At the top of a drone's inverted-V tail, two panels stop short of each other, and the gap needs a smooth cover; this is its right half, and a mirrored half meets it on the centre plane. Each panel slopes at 35° and ends 33.5 mm from the apex, measured along its middle plane. Its section is symmetrical, 300 mm in chord and 38.5 mm thick. Two 12 mm metal rods, bent at the apex to a 20 mm radius, join the panels at 60 and 185 mm behind the leading edge and carry all the load. The cover sees only the airstream at 100 km/h, rain and sun. Sixty right halves are needed a year.

With the rods carrying the tail, the cover only has to hold its shape, so I make it a thin shell of sintered PA12. Grey paint keeps off the sun, which would turn the bare plastic brittle. At 60 a year a mould would not pay back.

The outside continues the panel's section up to the centre plane. Because the panel slopes, the half is about 47 mm long on top and 20 mm underneath. The wall is 1 mm, and the last 15 mm towards the trailing edge stay solid, where the section is too thin to hollow.

A 2 mm wall closes the end at the panel. Its two 12.2 mm holes slide over the rods and place the cover. Sintering can leave a hole 0.3 mm tight, more than the 0.2 mm of play, so both are reamed to size first. Each half goes on along its own straight leg of the rods, which a closed one-piece cover could not do past the bends; the two are then bonded together.

The model, in build123d:

```python
"""Apex fairing."""

import math
from functools import cache
from build123d import *

X = Vector(1, 0, 0)
CUT = Mode.SUBTRACT
SIDES = (1, -1)  # upper, lower face of a section
CHORD = 430
INCIDENCE = 2
SKIN = 0.5
EDGE_GAP = 0.1
FLAT = math.tan(math.radians(INCIDENCE))
WING_FOIL = {1: ((0, 0), (0, 0.045), (0.13, 0.125), (0.4, 0.6 * 0.21), (0.72, 0.28 * 0.21)),
             -1: ((0, 0), (0, 0.018), (0.03, 0.03), (0.09, 0.91 * FLAT), (0.2, 0.8 * FLAT))}
TAIL_FOIL = dict.fromkeys(SIDES, ((0, 0), (0, 0.03), (0.05, 0.06), (0.15, 0.85 * 0.08), (0.26, 0.74 * 0.08)))
CENTRE_HALF = 580
INSERT = 140
OUTER = 1740
TIP_BACK = 15
TIP_CHORD = 250
CURVE = (380, 1030)  # between these the outer panel's edges sweep round into its taper
TAIL_CHORD, TAIL_LONG, TAIL_ROOT, TAIL_Y, TAIL_ANGLE = 300, 710, 50, 1500, 35
PANELS = {"centre": (WING_FOIL, -CENTRE_HALF, CENTRE_HALF, CHORD),  # aerofoil, from, to, root chord
          "insert": (WING_FOIL, -INSERT / 2, INSERT / 2, CHORD),
          "outer": (WING_FOIL, 0, OUTER, CHORD),
          "tail": (TAIL_FOIL, 0, TAIL_LONG, TAIL_CHORD)}
SLIP = 0.2
TAIL_SPARS = {"front": (60, 0, 20, 1), "rear": (185, 0, 14, 0.9)}
TAIL_PIN_D = 12
FAIRING, FAIRING_END = 1, 2  # walls of the printed fairings, which carry no flight load
BOOM_X = CENTRE_HALF + INSERT / 2
BOOM_Z = 485


def rod(start, way, long, d):
    return Solid.make_cylinder(d / 2, long, Plane(start, z_dir=way))


def drill(holes):
    if holes:
        add([rod(Vector(at) - way, way, depth + 1, d) for at, way, d, depth in holes], mode=CUT)


def station(panel, x):
    """Leading edge and chord at x."""
    if panel != "outer":
        return 0, PANELS[panel][3]
    start, end = CURVE
    taper = ((min(max(x, start), end) - start) ** 2 / (2 * (end - start)) + max(x - end, 0)) / (OUTER - (start + end) / 2)
    return TIP_BACK * taper, CHORD - (CHORD - TIP_CHORD) * taper


def contour(panel, face, x, inset=0):
    """Points of the upper (1) or lower (-1) side from the leading to the trailing edge."""
    (lead, chord), edge = station(panel, x), SKIN + EDGE_GAP
    poles = [Vector(x, lead + u * chord, face * (h * chord + edge * bool(h))) for u, h in PANELS[panel][0][face]]
    spots = []
    for t in (k / 16 for k in range(17)):
        row = poles
        while len(row) > 2:
            row = [a + (b - a) * t for a, b in zip(row, row[1:])]
        way = (row[1] - row[0]).normalized()
        spots.append(row[0] + (row[1] - row[0]) * t + way.cross(X) * face * inset)
    return [*spots, Vector(x, lead + chord, face * (edge - inset / way.Y))]


def height(spots, y):
    a, b = next((a, b) for a, b in zip(spots, spots[1:]) if y <= b.Y)
    return a.Z + (b.Z - a.Z) * (y - a.Y) / (b.Y - a.Y)


def side_edges(spots):
    return [Edge.make_spline(spots[:-1], parameters=list(range(len(spots) - 1))), Edge.make_line(*spots[-2:])]


def ending(spots, y):
    """A contour that stops at y."""
    if y > spots[-2].Y + 0.5:
        return [*spots[:-1], spots[-2] + (spots[-1] - spots[-2]) * ((y - spots[-2].Y) / (spots[-1].Y - spots[-2].Y))]
    return [*(p for p in spots if p.Y < y - 0.5), Vector(spots[0].X, y, height(spots, y))]


def foil_wire(upper, lower):
    return Wire([*side_edges(upper), Edge.make_line(upper[-1], lower[-1]), *side_edges(lower)])


def foil_face(panel, x, inset=0, end=None):
    sides = [contour(panel, face, x, inset) for face in SIDES]
    return Face(foil_wire(*(ending(side, end) if end else side for side in sides)))


TAIL = Pos(-BOOM_X, TAIL_Y, BOOM_Z) * Rot(0, -TAIL_ANGLE, 0)  # the right foot; x climbs to the apex
APEX = Pos(0, TAIL_Y, BOOM_Z + BOOM_X * math.tan(math.radians(TAIL_ANGLE)))
APEX_HALF = BOOM_X / math.cos(math.radians(TAIL_ANGLE)) - TAIL_ROOT - TAIL_LONG


def tail_fairing(long):
    """A thin stub of the tail's aerofoil behind x = 0, where its end wall meets a panel and passes the two pins."""
    with BuildPart() as fairing:
        extrude(foil_face("tail", 0), amount=long, dir=-X)
        extrude(foil_face("tail", -FAIRING_END, FAIRING, TAIL_CHORD - 15), amount=long, dir=-X, mode=CUT)
        drill([((0, y, z), -X, TAIL_PIN_D + SLIP, FAIRING_END + 1) for y, z, _, _ in TAIL_SPARS.values()])
    return fairing.part


@cache
def make_apex_fairing():
    """The right half; the two are bonded together over the joiners."""
    stub = tail_fairing(2 * APEX_HALF)
    with BuildPart() as fairing:
        add(stub.moved(APEX.inverse() * TAIL * Pos(TAIL_ROOT + TAIL_LONG, 0, 0) * Rot(0, 180, 0)))
        split(bisect_by=Plane.YZ, keep=Keep.BOTTOM)
    return fairing.part


result = make_apex_fairing()
```
